A draw-out circuit breaker of up to 50 kg hangs on two sliding rails; this is the right one, 20,000 a year. Measured rearward (y) from the cradle's front and up (z) from its shelf, with the rail home, it runs on edge in facing grooves 4.5 mm wide, with sliding faces at z 57.5 and 197.5 from y 43 to 345, and ends at a wall at y 364; the breaker's two 12 mm lugs drop in from above at y 80 and 205, z 178, then slide 45 mm rearward and must not rise, and a tie to the other rail takes M4 screws at y 147 and 163, z 72. Pulled out 245 mm by hand, it is stopped by a fixed 8 mm pin at y 105, z 124, with half the breaker's weight 180 mm ahead of the guides and 9 mm of room on its outer side.

Half of 50 kg at 180 mm is 44 N·m. On a plate 139.6 mm high and 4 mm thick that is only 3.4 MPa, and about 4 MPa where a lug's slot cuts into it, so the groove sets the thickness: 4 mm leaves 0.25 mm each side, and the height leaves 0.4 mm between the sliding faces. Mild steel, stamped and zinc-plated, is enough.

Each lug has a slot 12.2 mm high. Its throat is 13 mm wide and flares to 17 mm at the top edge, only at the forward end. Once the lug slides back, 13 mm of steel lies over it.

A tab bent outward at the front, with a 28 by 59 mm hole behind it, gives three fingers a hold.

A pressed-in 8 mm pin at y 358 meets the fixed pin after exactly 245 mm. The wall leaves only 2 mm of steel behind its hole. That is the weak place if someone jerks the rail out, and needs a test.

The model, in CadQuery:

```python
"""Right rail."""

import cadquery as cq

PLATE_T = 4
PIN_D = 8
DOWEL_FIT = 0.02  # dowels are pressed into holes reamed this much under size
DOWEL_HOLE = PIN_D - DOWEL_FIT
SIDE_IN, SIDE_BEND = 201, 4
FLANGE_Y = 360
RAIL_IN, RAIL_FRONT, RAIL_Z = 187.75, 40, (57.6, 197.2)
FINGER_HOLE_Y = (54, 82)  # behind each rail's front tab: three fingers hook in and pull the rails out
RACK_TRAVEL = 45
DRAW_TRAVEL = 245
RAIL_STOP = (105, 124)
TIE_SCREWS = ((147, 72), (163, 72))
LUGS_Y = (125, 250)
LUG_Z = 178
LUG_D = 12
WALL_Y = (FLANGE_Y + PLATE_T, 371)

RAIL_PIN = (RAIL_STOP[0] + DRAW_TRAVEL + PIN_D, RAIL_STOP[1])

slot, middle, grip = LUG_D / 2 + 0.1, RAIL_IN + PLATE_T / 2, (82, 141)
side = cq.Workplane("YZ", origin=(RAIL_IN, 0, 0))


def rect(u0, u1, v0, v1, radius):
    """A plate in (y, z) with rounded corners."""
    return (
        side.moveTo((u0 + u1) / 2, (v0 + v1) / 2)
        .rect(u1 - u0, v1 - v0)
        .extrude(PLATE_T)
        .edges("|X")
        .fillet(radius)
    )


plate = rect(RAIL_FRONT + 10, WALL_Y[0], *RAIL_Z, 3)

for y in LUGS_Y:  # the lugs drop in at the front of each slot
    front = y - RACK_TRAVEL - slot
    lug_slot = (
        side.polyline([
            (front, LUG_Z - slot),
            (y + slot, LUG_Z - slot),
            (y + slot, LUG_Z + slot),
            (front + 13, LUG_Z + slot),
            (front + 15, RAIL_Z[1]),
            (front - 2, RAIL_Z[1]),
            (front, LUG_Z + slot),
        ])
        .close()
        .extrude(PLATE_T)
        .edges("|X and (<Z or >Y)")
        .fillet(6)
        .edges("|X")
        .edges(cq.selectors.NearestToPointSelector((middle, front + 13, LUG_Z + slot)))
        .fillet(2)
    )
    plate = plate.cut(lug_slot)

plate = (
    plate.cut(rect(*FINGER_HOLE_Y, *grip, 8))
    .cut(side.pushPoints([RAIL_PIN]).circle(DOWEL_HOLE / 2).extrude(PLATE_T))
    .cut(side.pushPoints(TIE_SCREWS).circle(4 / 2).extrude(PLATE_T))
)

# The front tab, bent outward from the web
bend = SIDE_BEND + PLATE_T
tab_end = SIDE_IN - 1.2
tab = (
    cq.Workplane("XY", origin=(0, 0, grip[0]))
    .moveTo(RAIL_IN, RAIL_FRONT + 11)
    .lineTo(RAIL_IN, RAIL_FRONT + bend)
    .tangentArcPoint((RAIL_IN + bend, RAIL_FRONT), relative=False)
    .lineTo(tab_end, RAIL_FRONT)
    .lineTo(tab_end, RAIL_FRONT + PLATE_T)
    .lineTo(RAIL_IN + bend, RAIL_FRONT + PLATE_T)
    .tangentArcPoint((RAIL_IN + PLATE_T, RAIL_FRONT + bend), relative=False)
    .lineTo(RAIL_IN + PLATE_T, RAIL_FRONT + 11)
    .close()
    .extrude(grip[1] - grip[0])
)

result = plate.union(tab)
```
